Four uprights carry the electronics tower of a quadrotor, under 0.3 kg in all, at up to 3 g. This is an upright's middle layer; 0.5 mm skins of the same outline bring it to 4 mm. x runs outward from the aircraft's centre, and z up from the top of the rotor arms.

- Deck: from z = -8 to -4, with a slot for x = 51 to 62. The tower must lift out of it.
- Rotor arm: from z = -4 to 0. It slides in from outside, raised 0.4 mm, and needs the space beyond x = 56.25; nearer the centre, a slot in it straddles the upright.
- The arm must then squeeze a 2 mm thick rubber pad, carried by the upright at x = 59, to 1.6 mm.
- Middle shelf: underside at z = 36.5, 1.5 mm thick, slot for x = 49 to 72.
- Top shelf: underside at z = 80, 1.5 mm thick, slot for x = 50.5 to 72.
- Dry use, 400 a year.

The shelves' slots set the shape. The outer edge is straight at x = 72, and the inner edge steps from 47.5 to 49 and then to 50.5 mm. Each step is a 1.5 mm shoulder on which a shelf lands at its height.

At the foot, a notch beyond x = 55 lets the rotor arm in. Its roof is at z = 0.75: 0.4 for the lift and 0.35 for play. Below the arm a toe remains, with its top at z = -5.6. A 2 mm pad on it stands up to -3.6, so an arm seated at -4 squeezes it by 0.4 mm. That holds the upright down, and no glue is needed in the deck.

Plywood, 3 mm thick, is light enough for a tower and routes to this outline in one pass. The shoulders have 1.1 mm reliefs, so the shelves sit flat. Two 1.5 mm holes take pins that align the skins in bonding; they lie at shelf height, where the shelves hide them.

CAD program (CadQuery, mm):

```python
"""Upright core, drawn flat: y is the brief's z, and the thickness runs along z."""

import cadquery as cq

SKIN, CORE = 0.5, 3
PANEL = CORE + 2 * SKIN
PANEL_PLAY = 0.35
JIG_HOLE = 1.5  # skins and core are bonded on two pins in these holes; the shelves hide them
RELIEF_R = 1.1  # in the notch's corners and at the shoulders, for a cutter of 2
DECK_TOP, DECK_UNDER = -PANEL, -2 * PANEL
SHELF_T = 1.5
TOP_SHELF_Z = 80
MID_SHELF_Z = 36.5
SHOULDER = 1.5  # step that a shelf lies on
UPRIGHT_IN, UPRIGHT_OUT, UPRIGHT_TOP, UPRIGHT_POINT = 47.5, 72, 104, 8.5
UPRIGHT_TENON = (51, 62)  # stands dry in the deck
UPRIGHT_NECK, TOE_NIP = 55, 0.4  # the rotor arm slides in over the tenon's toe, and its screws squeeze the toe's pad by so much
TOE_PAD = (5, CORE, 2)
TOE_TOP = DECK_TOP + TOE_NIP - TOE_PAD[2]


def corners(body, points):
    """The edges along the thickness that lie nearest the points."""
    edges = body.edges("|Z")
    return body.newObject([edges.edges(cq.selectors.NearestToPointSelector((x, y, CORE / 2))).val() for x, y in points])


low, mid, high = (UPRIGHT_IN + k * SHOULDER for k in range(3))
eave = UPRIGHT_TOP - UPRIGHT_POINT
point = [(UPRIGHT_OUT, eave), (UPRIGHT_OUT - UPRIGHT_POINT, UPRIGHT_TOP), (high + UPRIGHT_POINT, UPRIGHT_TOP), (high, eave)]
(heel, toe), notch_top = UPRIGHT_TENON, TOE_NIP + PANEL_PLAY
notch = [(UPRIGHT_NECK, TOE_TOP), (UPRIGHT_NECK, notch_top)]

upright = (
    cq.Workplane("XY")
    .polyline([(low, DECK_TOP), (heel, DECK_TOP), (heel, DECK_UNDER), (toe, DECK_UNDER), (toe, TOE_TOP), *notch, (UPRIGHT_OUT, notch_top),
               *point, (high, TOP_SHELF_Z), (mid, TOP_SHELF_Z), (mid, MID_SHELF_Z), (low, MID_SHELF_Z)])
    .close()
    .extrude(CORE)
)
upright = corners(upright, point).fillet(3)
upright = corners(upright, notch).fillet(RELIEF_R)
upright = corners(upright, [(heel, DECK_UNDER), (toe, DECK_UNDER)]).chamfer(0.8)

reliefs = (
    cq.Workplane("XY")
    .pushPoints([(heel, DECK_TOP - RELIEF_R), (mid, MID_SHELF_Z + RELIEF_R), (high, TOP_SHELF_Z + RELIEF_R)])
    .circle(RELIEF_R)
    .extrude(CORE)
)
jig_holes = (
    cq.Workplane("XY")
    .pushPoints([((high + UPRIGHT_OUT) / 2, z + SHELF_T / 2) for z in (MID_SHELF_Z, TOP_SHELF_Z)])
    .circle(JIG_HOLE / 2)
    .extrude(CORE)
)

result = upright.cut(reliefs).cut(jig_holes)
```
